Inside a metal pan over a 500 MHz radar antenna, the side walls need a lining that damps stray waves. It is built up in six equal layers; design one layer.

- Datum: centre of the pan, z = 0 at its inner top.
- Pan inside: 189 × 285 mm.
- The lining starts under an existing absorber at z = −10 and should reach z = −70.
- The antenna board, 130 × 250 mm, lies centred near z = −99. The space above it must stay open, and its cable hangs down the middle.
- Each layer is bonded to the one above, and carries those below at 3 g.
- It flies, so grams matter.
- 1,200 layers a year, for two pans in each of 100 radars.

Six layers over 60 mm make each one 10 mm thick. That is a flat frame of carbon-loaded foam, and 1,200 a year suit a steel-rule die.

Outside it measures 186 × 282 mm, so it slides into the pan with 1.5 mm of room a side. The rim is 10 mm wide, which leaves an opening of 166 × 262 mm. That clears the antenna board's outline by 18 mm at the long sides and 6 mm at the ends.

The frame weighs little: its face is 186 × 282 − 166 × 262 = 8,960 mm², a sixth of a full sheet. The same area is there for adhesive. The top joint carries all six layers: 6 × 89.6 cm³ at about 0.1 g/cm³ is 54 g, which pulls with 1.6 N at 3 g. Over 8,960 mm² that is 0.0002 N/mm², so the area is ample. Whether 10 mm of rim damps enough has to be measured with the antenna running.

The part in FreeCAD (millimetres):

```python
"""Absorber ring. z = 0 is its underside, which lies at z = -20 in the pan for the top layer and at z = -70 for the lowest."""

import FreeCAD as App
import Part
from FreeCAD import Vector

FOAM = (186, 282)
FOAM_T = 10
FOAM_RIM = 10


def block(x, y, z, r):
    """A pad or pocket between two values on each axis, with upright corners of radius r."""
    box = Part.makeBox(x[1] - x[0], y[1] - y[0], z[1] - z[0], Vector(x[0], y[0], z[0]))
    upright = [e for e in box.Edges if abs(e.Vertexes[0].Z - e.Vertexes[1].Z) > 0.001]
    return box.makeFillet(r, upright)


def span(size):
    return -size / 2, size / 2


part = block(span(FOAM[0]), span(FOAM[1]), (0, FOAM_T), 3)
part = part.cut(block(span(FOAM[0] - 2 * FOAM_RIM), span(FOAM[1] - 2 * FOAM_RIM), (0, FOAM_T), 3))

result = part.removeSplitter()
Part.show(result)
```
